Near a wall charger, about 4.4 m of charging cable hangs in a coil when nobody is charging. This part carries it.
- Cable: 17 mm jacket, coil about 330 mm across, three or four turns over the support.
- Drivers throw the coil on and lift it off with one hand; it must not slide off forwards.
- Someone may trip over the cable: 200 N downward, at worst all on the outermost turn.
- The jacket is soft polyurethane and gets hung up daily for years. It must not rest on a cut edge.
- Fixing: 5 mm screws in wall plugs, driven from the front.
- Outdoors, rain, people brushing past.
- 4,000 a year.

Load and weather point to stainless 304, laser cut and bent. It is a wall plate, a flat saddle and a lip in one strip, 83 wide and 3 thick.

The plate hangs below the saddle, so between wall and lip are 67 mm, room for three turns side by side (51). The lip rises 40, so a fourth turn on top (34) is still held.

The outermost turn lies 58.5 from the wall: 200 x 58.5 = 11,700 Nmm. The weakest section is at the two 5.5 holes, (83 - 11) x 3² / 6 = 108 mm3, which gives 108 MPa against about 205 for the steel. The holes are 15 above the plate's lower edge, so each plug sees 11,700 / 15 / 2 = 390 N; the wall has to be sound.

Wings at both sides of the saddle bend down by 45 degrees. The jacket then rolls over a 6 mm radius instead of an edge. They stop 8 short of the wall and of the front, clear of the other bends.

The model, in CadQuery:

```python
"""Hook."""

from math import cos, radians, sin
import cadquery as cq

HOOK_T, HOOK_W, HOOK_D, HOOK_BACK, LIP_W, LIP_H, LIP_R = 3, 83, 70, 30, 62, 40, 5
WING_L, WING_ANGLE, WING_RELIEF = 15, 45, 8
HOOK_HOLES, HOOK_HOLE_Y, HOOK_HOLE_D = 50, -15, 5.5


def on_bend(radius, angle):
    """The point of a wing's bend, seen from its centre, after turning by angle."""
    return radius * sin(radians(angle)), radius * cos(radians(angle))


# wall plate, saddle and lip, bent at an inner radius of HOOK_T
near = cq.selectors.NearestToPointSelector
hook = (
    cq.Workplane("YZ")
    .polyline([
        (-HOOK_BACK, 0), (0, 0), (0, HOOK_D - HOOK_T), (LIP_H, HOOK_D - HOOK_T),
        (LIP_H, HOOK_D), (-HOOK_T, HOOK_D), (-HOOK_T, HOOK_T), (-HOOK_BACK, HOOK_T),
    ])
    .close()
    .extrude(HOOK_W / 2, both=True)
    .edges(near((0, 0, 0)) + near((0, -HOOK_T, HOOK_D)))
    .fillet(2 * HOOK_T)
    .edges(near((0, 0, HOOK_D - HOOK_T)) + near((0, -HOOK_T, HOOK_T)))
    .fillet(HOOK_T)
)

side = [(HOOK_W / 2, -HOOK_BACK), (HOOK_W / 2, HOOK_T), (LIP_W / 2, LIP_H)]
front = (
    cq.Workplane("XY")
    .polyline(side + [(-x, y) for x, y in reversed(side)])
    .close()
    .extrude(HOOK_D)
    .edges("|Z")
    .edges("<Y or >Y")
    .fillet(LIP_R)
)
holes = (
    cq.Workplane("XY", origin=(0, HOOK_HOLE_Y, 0))
    .rarray(HOOK_HOLES, 1, 2, 1)
    .circle(HOOK_HOLE_D / 2)
    .extrude(HOOK_D)
)

# wings keep the jacket off the edges
wing = (
    cq.Workplane("XY", origin=(HOOK_W / 2, -2 * HOOK_T, WING_RELIEF))
    .moveTo(0, HOOK_T)
    .lineTo(0, 2 * HOOK_T)
    .threePointArc(on_bend(2 * HOOK_T, WING_ANGLE / 2), on_bend(2 * HOOK_T, WING_ANGLE))
    .polarLine(WING_L, -WING_ANGLE)
    .polarLine(HOOK_T, -WING_ANGLE - 90)
    .polarLine(WING_L, 180 - WING_ANGLE)
    .threePointArc(on_bend(HOOK_T, WING_ANGLE / 2), (0, HOOK_T))
    .close()
    .extrude(HOOK_D - 2 * WING_RELIEF)
)

result = (
    hook.intersect(front)
    .cut(holes)
    .union(wing)
    .union(wing.mirror("YZ", (0, 0, 0)))
)
```
